A stainless lifting column, 160 mm outside with a 20 mm wall, stands on the deck of a 5 t underwater vehicle and needs a foot. The foot bears on a 300 mm square aluminium pad, 40 mm thick, with eight M20 threads on a 230 mm circle, the first 22.5° off the vehicle's cross axis, and lies in a well that leaves 190 mm of room ahead of the column's axis. Lifting pulls 97 kN upward and 17 kN sideways, the side force acting 1.54 m above the pad; it is wet with seawater on every dive, and one is needed a year.

The side force rules: 17 kN × 1.54 m = 26 kN·m. On eight screws that loads the worst one with 4 × 26 / (8 × 0.23) = 57 kN, and the direct pull adds 12. These 69 kN act 35 mm outside the column's wall and bend the disc there. Over a 63 mm share of the circumference, 40 mm of thickness sees 144 MPa; at 30 mm it would be 256, beyond the 205 or so at which 316 yields.

I make the foot of 316 so that it can be welded to the column without a change of metal. Against the aluminium pad that has a price: where seawater gets between them, the aluminium corrodes, and with it the threads that carry the vehicle. The foot's underside and the seats of the screw heads must therefore be coated with a sealing anti-corrosion paste before the foot is bolted down. The threads must stay free of it: they are set with thread locker, which seals them too but doesn't hold on paste. The diameter of 280 mm leaves 14 mm of material outside the 22 mm holes. Inside, the screw heads stay 20 mm from the column, enough for the weld and a socket.

It is turned from a sawn disc, so both faces are flat and parallel, then drilled. The middle stays solid, as nothing passes through it.

The part in CadQuery (millimetres):

```python
"""Column flange."""

import math
import cadquery as cq


def sin(degrees):
    return math.sin(math.radians(degrees))


def cos(degrees):
    return math.cos(math.radians(degrees))


def polar(radius, degrees):
    return radius * cos(degrees), radius * sin(degrees)


def bolt_circle(diameter, count, start=45):
    return [polar(diameter / 2, start + 360 * k / count) for k in range(count)]


CLEAR = {4: 4.5, 5: 5.5, 6: 6.6, 8: 9, 10: 11, 12: 13.5, 16: 17.5, 20: 22}  # ISO 273 clearance holes
LEAD_IN = 0.8  # chamfer on both edges of the rim
LIFT_BOLTS = bolt_circle(230, 8, 22.5)
COLUMN_FLANGE_D = 280
COLUMN_FLANGE_T = 40

flange = (
    cq.Workplane("XY")
    .circle(COLUMN_FLANGE_D / 2)
    .extrude(COLUMN_FLANGE_T)
    .faces("<Z or >Z")
    .edges()
    .chamfer(LEAD_IN)
    .faces(">Z")
    .workplane(origin=(0, 0, COLUMN_FLANGE_T))
    .pushPoints(LIFT_BOLTS)
    .hole(CLEAR[20])
)

result = flange
```
